- Shields a 55.56 mm saw blade and carries its fittings, on the tip of a 40,000 rpm spindle whose critical speed falls with added mass.
- Datum: blade's middle; x right, y back, z up.
- Spindle nose: face y 18, four M3 threads on a 43 circle at 45°; shaft 16 mm. Bearing air blows out round it and must keep slurry out.
- The blade comes off forward.
- A swinging guard fills the left side, y −10 to 11, and reaches back to y 18 left of x −34 and below z −10: M5 pivot at x −42, z 24; 3 mm stop pin 10 below.
- Breakage sensor: 10 mm barrel, 45° up to the right; nut seat 41 out, M3 clamp screw 36 out.
- Water: M5 elbow from behind at x 41, z −13; 3 mm nozzle toward the rim.
- Chuck passes at z −27.8 under a new blade, and as high as z −26.8 under a worn one; tape and wafer stand 0.8 mm above it. Room to x 50.
- 200 a year.

Mass on the nose's tip costs speed, so the guard is aluminium: 6061-T6, milled from both faces.

A back plate 7 mm thick closes the nose. Its 16.6 mm hole leaves 0.3 mm round the shaft, a narrow ring through which the bearing air blows outward. The M3 heads are sunk 3 mm, level with the plate's face.

In front, a 61 mm bore gives 2.7 mm round the blade and lets it out forward. The left side is cut away for the swinging guard, with the pivot's thread and the pin's hole in the plate behind it.

The upper right corner is cut at 45°, so the sensor's nut seats squarely, 41 mm out; its bore is 10.05 mm. Water runs through a 4.2 mm drilling into the nozzle's 3.1 mm seat. The underside at z −20 stays at least 6.8 mm over the chuck, and 6.0 mm over the wafer.

The model, in build123d:

```python
"""Fixed guard. Its back plate shuts the spindle's nose, but for a narrow ring round the shaft through which the bearing air blows out."""

from dataclasses import dataclass
from math import cos, radians, sin, sqrt
from build123d import *

X = Vector(1, 0, 0)
Y = Vector(0, 1, 0)
ADD, CUT = Mode.ADD, Mode.SUBTRACT
nose_s = 18
nose_air_r = 21.5
guard_face = 11
guard_front = -10
guard_pivot = (-42, 24)
guard_pin = 10
nozzle_d = 3
guard_radius = 30.5
detector_d = 10
detector_screw_r = 36
feed_bore = 4.2
throat_x = 34
edge_nozzle_z = -13
edge_feed = (41, -13)
detector_r = 41


def size(pair):
    return pair[1] - pair[0]


def ring(circle, count, z=0, start=0):
    """Points on a bolt circle about the z axis."""
    turns = [radians(start + 360 * k / count) for k in range(count)]
    return [(circle / 2 * cos(a), circle / 2 * sin(a), z) for a in turns]


class C(float):
    """A chamfer of 45 degrees, where a sketch's corner would name its radius."""


def outline(points):
    """A sketch through corners (u, v); (u, v, radius) is rounded, and (u, v, C(size)) chamfered."""
    with BuildSketch() as sketch:
        Polygon(*[p[:2] for p in points], align=None)
        for bevelled, amount in sorted({(isinstance(p[2], C), p[2]) for p in points if len(p) > 2}):
            corners = [Vector(*p[:2]) for p in points if p[2:] == (amount,) and isinstance(p[2], C) == bevelled]
            (chamfer if bevelled else fillet)([v for v in sketch.vertices() if Vector(v) in corners], amount)
    return sketch.sketch


def prism(sketch, axis, reach, mode=ADD):
    """Extrudes a sketch over a range of X (sketched in y, z), Y (in x, z) or Z (in x, y)."""
    plane = Plane.YZ if axis == X else Plane.XZ if axis == Y else Plane.XY
    add([Solid.extrude(face, axis * size(reach)) for face in sketch.moved(Pos(axis * reach[0]) * plane.location).faces()], mode=mode)


def rod(starts, way, d, length, mode=ADD):
    """A cylinder from one point, or from each of a list."""
    with Locations(*[Plane(p, z_dir=way).location for p in (starts if isinstance(starts, list) else [starts])]):
        Cylinder(d / 2, length, align=(Align.CENTER, Align.CENTER, Align.MIN), mode=mode)


def bore(starts, way, d, depth):
    rod(starts, way, d, depth, CUT)


PITCH = {3: 0.5, 4: 0.7, 5: 0.8, 6: 1, 8: 1.25, 10: 1.5, 12: 1.75, 16: 2}
CLEARANCE = {3: 3.4, 4: 4.5, 5: 5.5, 6: 6.6, 8: 9, 10: 11}
COUNTERBORE = {3: 6.5, 4: 8, 5: 10, 6: 11, 8: 15}


def tapped(mouths, way, d, depth, pitch=None):
    """A thread that deep, in a core hole two pitches deeper."""
    pitch = pitch or PITCH[d]
    bore(mouths, way, d, depth)
    bore(mouths, way, d - pitch, depth + 2 * pitch)


@dataclass
class Holes:
    """A pattern of screws: the seats of their heads, the way they point, and the thickness that they clamp."""

    d: int
    length: float
    grip: float
    way: Vector
    seats: list

    def at(self, frame):
        plane = Plane(frame)
        way = plane.from_local_coords(self.way) - plane.origin
        return Holes(self.d, self.length, self.grip, way, [plane.from_local_coords(Vector(p)) for p in self.seats])

    def only(self, *picks):
        return Holes(self.d, self.length, self.grip, self.way, [self.seats[k] for k in picks])

    def clear(self, sunk=0):
        """Clearance holes, with a counterbore that deep."""
        bore(list(self.seats), self.way, CLEARANCE[self.d], self.grip)
        if sunk:
            bore(list(self.seats), -self.way, COUNTERBORE[self.d], sunk)

    @property
    def mouths(self):
        return [Vector(p) + self.way * self.grip for p in self.seats]

    @property
    def thread_depth(self):
        """Two pitches past the screw's tip."""
        return self.length - self.grip + 2 * PITCH[self.d]

    def tap(self):
        tapped(self.mouths, self.way, self.d, self.thread_depth)

    def threads(self):
        """The same threads as data: size, pitch and both ends."""
        return [thread(False, self.d, PITCH[self.d], mouth, mouth + self.way * self.thread_depth) for mouth in self.mouths]


def thread(male, d, pitch, start, end):
    return {"male": male, "d": d, "pitch": pitch, "from": list(Vector(start)), "to": list(Vector(end))}


guard_holes = Holes(3, 10, 4, Y, [(x, nose_s - 4, z) for x, z, _ in ring(2 * nose_air_r, 4, start=45)])
DETECTOR_WAY = Vector(1, 0, 1).normalized()
guard_pin_at = (guard_pivot[0], guard_face + 4, guard_pivot[1] - guard_pin)


def water_feed(at, past):
    """The drilling from a tube fitting to that far past the blade's plane."""
    bore((at[0], nose_s, at[1]), -Y, feed_bore, nose_s + past)
    bore((at[0], nose_s, at[1]), -Y, 5, 6)


with BuildPart() as part:
    corner = detector_r * sqrt(2)
    right = [(46, -20, 3), (46, corner - 46), (corner - 38, 38)]
    prism(outline([(-28, -20, 3), *right, (-56, 38, 5), (-56, 8, 5), (-28, 8, 5.5)]), Y, (guard_face, nose_s))
    prism(outline([(throat_x, -20), *right, (-22, 38), (-22, 20), (0, 0), (guard_radius - 1, 0), (throat_x, -8, 8)]), Y, (guard_front, guard_face))
    bore((0, guard_front, 0), Y, 2 * guard_radius, guard_face - guard_front)
    bore((0, guard_face, 0), Y, 16.6, nose_s)
    bore((0, 0, 0), DETECTOR_WAY, detector_d + 0.05, detector_r)
    bore(DETECTOR_WAY * detector_screw_r, -Y, 3, -guard_front)
    bore((throat_x, 0, edge_nozzle_z), X, nozzle_d + 0.1, edge_feed[0] - throat_x)
    water_feed(edge_feed, 2)
    bore((guard_pivot[0], guard_face, guard_pivot[1]), Y, 5, nose_s)
    bore((guard_pin_at[0], guard_face, guard_pin_at[2]), Y, 2.98, nose_s)
    guard_holes.clear(3)

result = part.part
```
